- Insulates a mains-carrying circuit board from the earthed steel case under and beside it. x from the case's front, y from centre, z from its underside (mm).
- Case: floor at z 0.8; walls' inner faces y ±35.95, stepping in to ±35.05 above z 29; cover's inner face at z 39.2, dipping to 38.8 within y ±31. On the +y wall, a rivet's head at x 42, z 18 reaches in to y 34.95.
- Board: y ±34, underside z 8, starting at x 33. Leads reach 2 below it, copper bars 6.2. Mains pins of an upright card on it reach out to y -34.1, from x 69 to 105. Mains parts end before x 160.
- Standoffs, 4.2 diameter: x 37.5 and 128.5, y ±29.5; others from x 172 on.
- A latch leaf on the -y wall, up to x 62, needs free movement. From x 31 to 64, no mains part or wire comes nearer to that wall than y -24.
- Warm air, flame retardant; 100,000 a year.

The space beside the board is the tight spot: the upper wall, which the board has to pass on its way in, stands only 1.05 mm outside its edge. A film of 0.25 mm fits there with 0.5 mm to the board and 0.3 mm to the steel, where a moulded tray would struggle. Two spots lower down are closer still: the rivet's head stands 0.2 mm from the film, the card's pins 0.4 mm.

So it is flame-retardant polycarbonate film, cut on a steel-rule die and folded hot into a trough with a 1 mm inside radius. It covers x 31 to 162, past the last mains part, and its sides rise to z 38, just under the cover.

On the -y side, the wall and a strip of the floor are cut away up to x 64, which leaves the latch 2 mm beyond its end. Air insulates the board there, with over 9 mm between the mains parts and the pressed leaf; the board's mains tracks must keep 3 mm in from that edge. Four holes of 4.5 mm drop over the standoffs and locate the film. Under the copper bars 0.75 mm of air remains above it.

The model, in FreeCAD:

```python
"""Liner."""

import FreeCAD as App
import Part
from FreeCAD import Vector

LENGTH, WIDTH, HEIGHT = 185, 73.5, 40  # CRPS bay
T = 0.8
LATCH_END = 62
BOARD_SCREWS = [(x, side * 29.5) for side, xs in ((-1, (37.5, 128.5, 172)), (1, (37.5, 128.5, 179.5))) for x in xs]
FILM = 0.25
LINER_HALF = 34.75
LINER_Z = 38
LINER_X = (31, 162)
LINER_R, LINER_HOLE, LINER_CUT = 1, 4.5, (LATCH_END + 2, -LINER_HALF + 2)
LINER_HOLES = [(x, y) for x, y in BOARD_SCREWS if x < LINER_X[1]]


def trough(half, bottom, r):
    """Block along the liner's length, up to its top, with rounded bottom edges."""
    block = Part.makeBox(LINER_X[1] - LINER_X[0], 2 * half, LINER_Z - bottom, Vector(LINER_X[0], -half, bottom))
    edges = [e for e in block.Edges if e.BoundBox.ZMax < bottom + 0.01 and e.BoundBox.YLength < 0.01]
    return block.makeFillet(r, edges)


latch_room = Part.makeBox(LENGTH, WIDTH, HEIGHT, Vector(LINER_CUT[0] - LENGTH, LINER_CUT[1] - WIDTH, 0))
holes = [Part.makeCylinder(LINER_HOLE / 2, FILM, Vector(x, y, T)) for x, y in LINER_HOLES]

liner = trough(LINER_HALF, T, LINER_R + FILM)
liner = liner.cut(trough(LINER_HALF - FILM, T + FILM, LINER_R))
liner = liner.cut(latch_room)  # room for the latch
liner = liner.cut(holes)

result = liner
Part.show(result)
```
